An air-bearing pad on a measuring machine is pressed to its guide by a stack of disc springs, and this piece carries the springs' force into the pad while letting the pad tilt. Measured from the centre of the pad's spherical cup (8 mm diameter, 2 mm deep, in aluminium), an M12 x 1 threaded hole in the wall runs from 4 to 22 mm away; everything goes in through it from outside. The springs are 10 mm outside and 5.2 mm in the bore, 5.0 mm high when free and 4.4 mm under their 530 N. Behind them sits a hollow M12 x 1 screw with a 5 mm bore, which can be set at any depth. The air is clean and dry; 1200 pieces are needed a year.

The piece has to pass an M12 x 1 thread, seat a spring stack, stay in line and end in a ball. All of that is round, so I turn it from C45 and harden and grind only the ball.

The ball is 8 mm, to match the cup. Its seat has about 32 mm² of projected area, so 530 N presses with 17 MPa, which the aluminium bears easily. The collar is 10.5 mm across: it covers the 10 mm springs and still clears the thread's 10.9 mm core.

Behind the collar a 4.95 mm stem passes through the springs and slides in the screw's 5 mm bore. It is 11.9 mm long, so 7.5 mm is guided once the springs are down to 4.4 mm. That keeps the plunger straight while the pad tilts on the ball. The stem's end is chamfered to find the bore.

The part in build123d (millimetres):

```python
"""Large plunger."""

from collections import namedtuple
from functools import cache
from build123d import *

Pad = namedtuple("Pad", "name length width thick groove")  # groove: its ends and its jewel along the pad, and half its span
LARGE_PAD = Pad("Large", 80, 40, 14, (5, 32, 13))  # lifts 480 N on 10 um, 960 N on 5 um
Bearing = namedtuple("Bearing", "name pad stud nut wall key collar discs nested")
LARGE = Bearing("Large", LARGE_PAD, 12, 6, 38, 5, 5, 4.4, 2)  # discs: 5.0 free, 530 N as fitted
BALL_R = 4
BALL_TIP = 70


def turned(*profile):
    """A solid of revolution about z through (diameter, z)."""
    return Solid.revolve(Face(Wire.make_polygon([(d / 2, 0, z) for d, z in profile])), 360, Axis.Z)


def ball_end():
    return Solid.make_sphere(BALL_R, angle1=-BALL_TIP, angle2=0)


def plunger_profile(size):
    collar, stem, end = size.stud - 1.5, size.key - 0.05, size.collar + size.discs + 1.5 * size.key
    return [(2 * BALL_R, 0), (2 * BALL_R, 1), (collar, 2), (collar, size.collar), (stem, size.collar), (stem, end - 0.4), (stem - 0.8, end)]


@cache
def make_plunger(size):
    profile = plunger_profile(size)
    with BuildPart() as plunger:
        add([ball_end(), turned((0, 0), *profile, (0, profile[-1][1]))])
    return plunger.part


result = make_plunger(LARGE)
```
